A fan motor in a combat robot drives a large gear. The part wanted is the small gear on the motor's shaft.

- Shaft: 8 mm, ending 33 mm from the motor's mounting face. Its last 16 mm have a flat, 3 mm from the axis.
- Large gear: 58 teeth, module 1, pressure angle 20°, hardened. Its axis is 38 mm away, and its teeth lie 14 to 22 mm from the mounting face.
- The motor is fitted with the small gear already on it, through a 24 mm hole.
- A second motor's shaft faces this one, with 26 mm between the shaft ends.
- Torque is 0.5 N m continuously and 0.94 N m at the current limit, at up to 2,800 rpm, in both directions.
- Lubrication is grease only, and dust gets in.
- Eight are needed a year.

Centres of 38 mm with 58 teeth of module 1 leave 18 teeth, just above the 17 at which a 20° tooth is undercut. The tip diameter is 20 mm, so the pinion passes the 24 mm hole on its motor.

The teeth are 10 mm wide and overlap the 8 mm gear by 1 mm on each side, which forgives small errors in position. Beyond them a hub, 10 mm long, ends flush with the shaft. Its M4 set screw bears on the flat. The hub is 15 mm across, under the 15.5 mm root diameter, so the hob can run out over it.

At 0.94 N m the teeth carry 0.94 / 0.009 = 104 N, and the flanks about 460 MPa. With grease and dust that would wear soft steel, so the part is C45, turned, reamed and hobbed, with hardened teeth.

CAD program (CadQuery, mm):

```python
"""Motor pinion. z = 0 is the hub's free end, flush with the shaft's end and 33 mm from the motor's mounting face; z points to the motor."""

import math
import cadquery as cq

LEAD_IN = 0.5
MODULE = 1
PRESSURE_ANGLE = 20
BACKLASH = 0.08
MOTOR_TEETH = 18
GEAR_HUB_L = 10
MOTOR_PINION_W = 10
MOTOR_PINION_HUB_D = 15
SHAFT_D = 8


def spur_outline(teeth):
    """Involute teeth, the first on +x."""
    pitch, angle = MODULE * teeth / 2, math.radians(PRESSURE_ANGLE)
    base, root, tip = pitch * math.cos(angle), pitch - 1.25 * MODULE, pitch + MODULE
    step = 2 * math.pi / teeth

    def polar(r, a):
        return (r * math.cos(a), r * math.sin(a))

    def flank(r, side, turn):
        lean = math.acos(min(base / r, 1))
        half = (math.pi * MODULE / 2 - BACKLASH) / 2 / pitch + math.tan(angle) - angle - math.tan(lean) + lean
        return polar(r, turn + side * half)

    start = max(base, root)
    outline = cq.Workplane("XY").moveTo(*flank(root, -1, 0))
    for i in range(teeth):
        turn = i * step
        outline = (
            outline.lineTo(*flank(start, -1, turn))
            .threePointArc(flank(pitch, -1, turn), flank(tip, -1, turn))
            .threePointArc(polar(tip, turn), flank(tip, 1, turn))
            .threePointArc(flank(pitch, 1, turn), flank(start, 1, turn))
            .lineTo(*flank(root, 1, turn))
            .threePointArc(polar(root, turn + step / 2), flank(root, -1, (i + 1) % teeth * step))
        )
    return outline.close()


teeth = MOTOR_TEETH
width = MOTOR_PINION_W
hub_d = MOTOR_PINION_HUB_D
bore = SHAFT_D
screw = 4

hub = cq.Workplane("XY").circle(hub_d / 2).extrude(GEAR_HUB_L).faces("<Z").edges().chamfer(LEAD_IN)
gear = spur_outline(teeth).extrude(width).translate((0, 0, GEAR_HUB_L))
screw_hole = cq.Workplane("YZ", origin=(0, 0, GEAR_HUB_L / 2)).circle(screw / 2).extrude(hub_d)

result = hub.union(gear).faces("<Z").workplane().hole(bore).cut(screw_hole)
```
